A plastic cap closes the end of a cast joint housing on a robot that works beside a fryer. Something has to seal the gap between them.

- The seat on the housing is flat and milled. It runs from a round lip, 165.6 mm across and 2.5 mm high, out to the edge at 172 mm.
- The cap's rim is 172 mm outside and 167 inside. Four screws hold it on posts that are shimmed in steps of 0.1 mm, to a gauge on the seat, so it stands 1.4 mm above the seat.
- The castings and posts vary by a few tenths of a millimetre. The shims take that up to within a step, but the moulded cap's rim can be a few tenths out of flat too.
- The cap's wall is only 2.5 mm thick and mustn't be bowed by the seal.
- Oil spray and wiping, IP54, 0 to 45 °C.
- The cap comes off for service and goes back on.
- Two in each robot, 600 a year.

The shimmed posts set the gap at 1.4 mm, not the seal, so the seal has to take up the scatter that is left and push back only gently. Solid rubber would bow the thin cap before it followed a few tenths. I choose closed-cell silicone foam, 2 mm thick: the cap squeezes it by 0.6 mm, or 30%, and it still touches where the gap is a little wide.

The ring is 165.6 mm inside, so the housing's lip holds it in place while the cap goes on. Outside it is 171.6 mm, 0.2 short of the edge all round, so it shows only as a thin line in the gap. That leaves a strip 3 mm wide, of which the cap's rim presses 2.3 mm.

Flat foam of one thickness is die cut with a simple steel-rule tool. The ring needs no glue or holes.

The part in build123d (millimetres):

```python
"""Large gasket."""

from dataclasses import dataclass
from math import cos, hypot, radians, sin, sqrt
from build123d import *

PITCH = {2.5: 0.45, 3: 0.5, 4: 0.7, 5: 0.8, 6: 1, 8: 1.25}
LIP_SET_IN = 3.2
SEAM_GAP = 0.5
SOCKET_WALL = 5
SOCKET_LEDGE = 3.5
LINK_FIT = 0.1
CORE_STOCK = 1.5
GASKET_T = 2
POST_SHIM = 1  # picked in steps of 0.1, until a gauge on the gasket's seat finds the cap's posts at their height
TUBE_SEAL_W = 3
BALL_W = 7
END_TURN = 5.5
PILOT = 3
BEARING_LIP = 5
SHIM = 0.2
RACE_RING = 2.5
RACE_BORE = 19
RACE_DOWELS = 38
CLAMP_GAP = 0.3
CLAMP_PILOT = 1
SENSOR_RIM = 8
GAUGE = (3, 3, 0.2)
BRIDGE_T = 1.5
CARRIER_T = 4
BOARD_T = 1.6
READER_SPACER = 9
BOARD_SPACER = 18
CAP_POSTS = ((15, 24), (-19, 31), (-19, -31), (15, -24))  # small size; the others spread them
BOARD_SIDE = 35.5
DRIVE_PLUGS = {"shaft": (25, -10.5), "link": (25, 10.5), "motor": (-5, 30), "brake": (5.5, -31), "reader": (-6, -32.5),
               "shaft data": (17, -10.5), "link data": (17, 4), "winding": (-25, -21), "keys": (-32, 0)}  # J1 to J9
EDGE_PLUG = 14.5


@dataclass(frozen=True)
class Size:
    """One size of joint drive. Z runs from the turning seam toward the cap, X toward the housing's neck."""
    name: str
    mouth: float  # across the turning seam
    seam: float  # across the cap seam
    band: float  # width of the seam band
    spread: float  # of posts and board, against the small size
    count: int  # screws in a ring
    screw: float  # of the fixed rings
    hub_screw: float
    cup_screw: float
    radial_screw: tuple  # thread, length
    radials: tuple  # count, angle of the first
    rim_fit: float  # play of the sensor's rim in its socket; the small size's is H7/g6
    flange: tuple  # diameter, thickness, screw circle
    seat: tuple  # heights at which the flange screws' heads bear, and the drive on its housing
    bearing: tuple  # bore, race, outside, width, inner and outer screw circles
    seal: float  # the sensor's neck, on which the lip seal runs
    beam: float  # width of the sensor's four beams
    corner: float  # radius at their roots
    tie_height: float  # of the harness's tie above the drive board
    hub_t: float
    gear: tuple  # size, ratio, pitch diameter, length
    ring: tuple  # rigid ring: diameter, width, screw circle
    cup: tuple  # boss of the flexible cup: diameter, thickness, screw circle
    nest: float  # how far the motor's front bearing reaches into the wave generator
    cam_seat: float  # length of the wave generator's press fit
    motor: tuple  # stator diameter, stator bore, rotor bore, stack
    brake: tuple  # diameter, height
    lengths: tuple  # of the flange, bearing, sensor, cup, motor and brake screws
    dowels: tuple  # lengths: through the roller bearing, and into the rigid ring
    ports: str  # the bus ports on the shaft plug and on the link plug; A, the way in, faces the base

    spigot = property(lambda s: s.mouth - 2 * SOCKET_WALL)
    case = property(lambda s: s.bearing[2] + 2 * (s.screw - 1))
    # A thin roller bearing has no holes: its rings are clamped, which puts its rollers on a wider circle.
    thin = property(lambda s: s.bearing[4] < s.bearing[0])
    pilot = property(lambda s: RACE_BORE if s.thin else s.bearing[0])
    face_z = property(lambda s: -SEAM_GAP - s.band)
    band_z = property(lambda s: -SEAM_GAP - s.band / 2)
    radial_z = property(lambda s: s.face_z + s.radial_screw[0] + 1.5)
    opening = property(lambda s: s.spigot - 2 * SOCKET_LEDGE)
    cored = property(lambda s: s.opening - 2 * CORE_STOCK)
    head_z = property(lambda s: s.screw + 0.5)
    bearing_z = property(lambda s: s.flange[1])
    seat_z = property(lambda s: s.seat[1])
    race_z = property(lambda s: s.bearing_z + RACE_RING * s.thin)
    collar_z = property(lambda s: s.race_z - CLAMP_PILOT)
    hub_z = property(lambda s: s.race_z + s.bearing[3])
    race_ring_z = property(lambda s: s.hub_z - BEARING_LIP - CLAMP_GAP)
    tube_z = property(lambda s: s.hub_z - PILOT)
    cup_z = property(lambda s: s.hub_z + s.hub_t)
    sensor_screw_z = property(lambda s: s.cup_z - SHIM - s.lengths[2] - 0.6)
    dowel_out = property(lambda s: (s.dowels[0] - s.bearing[3]) / 2)
    motor_z = property(lambda s: s.cup_z + s.gear[3])
    ring_z = property(lambda s: s.motor_z - s.ring[1])
    ring_thread = property(lambda s: max(2 * s.screw + 2, s.lengths[4] - (s.brake_z + 1 - s.ring_z) + 1.5 * PITCH[s.screw]))
    boss_z = property(lambda s: s.motor_z - 1 - s.nest)
    cam_z = property(lambda s: s.boss_z - 5.5)
    shaft_z = property(lambda s: s.boss_z - 0.5 - s.cam_seat)
    nose_z = property(lambda s: s.shaft_z - 0.3 - TUBE_SEAL_W)
    stack_z = property(lambda s: s.boss_z + 2 + BALL_W + 1 + END_TURN)
    stack_end = property(lambda s: s.stack_z + s.motor[3])
    plate_z = property(lambda s: s.stack_end + END_TURN + 2.5)
    brake_z = property(lambda s: s.plate_z + 3.5)
    carrier_z = property(lambda s: s.brake_z + s.brake[1])
    reader_z = property(lambda s: s.carrier_z + CARRIER_T + READER_SPACER)
    board_z = property(lambda s: s.carrier_z + CARRIER_T + BOARD_SPACER)
    tube_end = property(lambda s: s.board_z + 4)
    post_z = property(lambda s: s.board_z + BOARD_T + BRIDGE_T + POST_SHIM)
    window_r = property(lambda s: s.seal / 2 + 2.5)
    gauge_r = property(lambda s: sqrt((s.window_r + s.corner) ** 2 - (s.beam / 2 + s.corner) ** 2) + GAUGE[0] / 2 + 0.1)
    recess_r = property(lambda s: s.spigot / 2 - SENSOR_RIM - 1.5)
    sensor_board_r = property(lambda s: s.opening / 2 - 0.6)
    tie_x = property(lambda s: s.window_r + 5)
    posts = property(lambda s: [(round(x * s.spread), round(y * s.spread)) for x, y in CAP_POSTS])
    plugs = property(lambda s: {name: (x * s.spread, BOARD_SIDE * s.spread - EDGE_PLUG if name == "motor" and s is not SMALL else y * s.spread) for name, (x, y) in DRIVE_PLUGS.items()})
    # Screw rings: the motor's leave a gap at 90 degrees for its leads, and neighbouring rings are staggered.
    flange_holes = property(lambda s: circle_of(s.flange[2], s.count, 90 + 180 / s.count))
    outer_holes = property(lambda s: circle_of(s.bearing[5], s.count, 90))
    inner_holes = property(lambda s: circle_of(s.bearing[4], s.count, 0))
    cup_holes = property(lambda s: circle_of(s.cup[2], s.count, 180 / s.count))
    motor_holes = property(lambda s: circle_of(s.ring[2], s.count, 90 + 180 / s.count))
    lead_angles = property(lambda s: [90, 270 - 360 / s.count])
    # Class 12.9 screws and diamond shims carry the output's torque; a pilot centres each drilled ring, and one hardened diamond pin clocks it.
    outer_dowels = property(lambda s: circle_of(s.bearing[5], 0 if s.thin else 1, 90 - 90 / s.count))
    inner_dowels = property(lambda s: circle_of(RACE_DOWELS if s.thin else s.bearing[4], 2 if s.thin else 1, 180 / s.count))
    sensor_dowels = property(lambda s: [] if s.thin else s.inner_dowels)
    ring_dowels = property(lambda s: circle_of(s.ring[2], 1, 90 + 90 / s.count))
    brake_holes = property(lambda s: circle_of(s.brake[0] - 7, 3, 30))
    sensor_board_holes = property(lambda s: circle_of(2 * s.sensor_board_r - 6, 4, 45))
    radial_angles = property(lambda s: [s.radials[1] + k * 360 / s.radials[0] for k in range(s.radials[0])])
    pin_angle = property(lambda s: 180 + s.radials[1] - 180 / s.radials[0])


LARGE = Size("Large", mouth=164, seam=172, band=14, spread=1.6, count=10, screw=5, hub_screw=5, cup_screw=6, radial_screw=(5, 12), radials=(16, 11.25), rim_fit=LINK_FIT,
             flange=(150, 10, 139), seat=(5.5, 10), bearing=(55, 85, 120, 15, 65, 105), seal=75, beam=11, corner=4.5, tie_height=22,
             hub_t=7, gear=(32, 120, 82, 42), ring=(110, 14, 100), cup=(52, 4, 40), nest=5, cam_seat=16,
             motor=(90, 56, 40, 40), brake=(84, 16.5), lengths=(14, 30, 40, 14, 85, 25), dowels=(30, 14), ports="AB")
SMALL = Size("Small", mouth=92, seam=107, band=14, spread=1, count=6, screw=3, hub_screw=5, cup_screw=4, radial_screw=(5, 12), radials=(12, 0), rim_fit=0.04,
             flange=(87, 7, 81), seat=(8.5, 14), bearing=(45, 56.5, 70, 10, 27, 78), seal=35, beam=2.5, corner=3, tie_height=14,
             hub_t=5, gear=(20, 100, 51, 18), ring=(70, 8, 62), cup=(34, 3.5, 25), nest=0, cam_seat=5,
             motor=(55, 35, 26, 14), brake=(54, 13.5), lengths=(12, 10, 30, 8, 55, 22), dowels=(8, 8), ports="BA")


def circle_of(d, count, start):
    """Points on a screw circle."""
    return [(d / 2 * cos(a), d / 2 * sin(a)) for a in (radians(start + 360 * k / count) for k in range(count))]


def chamfered(outline):
    """The (diameter, z) corners of a turned outline; a third number chamfers that corner."""
    points = []
    for k, (d, z, *cut) in enumerate(outline):
        if not cut:
            points.append((d, z))
            continue
        for d2, z2, *_ in (outline[k - 1], outline[(k + 1) % len(outline)]):
            share = cut[0] / hypot((d2 - d) / 2, z2 - z)
            points.append((d + (d2 - d) * share, z + (z2 - z) * share))
    return points


def half_section(outline):
    """The sketch of a turned outline, to be revolved about Z."""
    return Face(Wire.make_polygon([(d / 2, 0, z) for d, z in chamfered(outline)]))


def ring_section(bore, d, z0, z1):
    return half_section([(bore, z0), (d, z0), (d, z1), (bore, z1)])


def gasket_size(s):
    return s.seam - 2 * LIP_SET_IN, s.seam - 0.4


s = LARGE

with BuildPart() as gasket:
    revolve(ring_section(*gasket_size(s), 0, GASKET_T), Axis.Z)

result = gasket.part
```
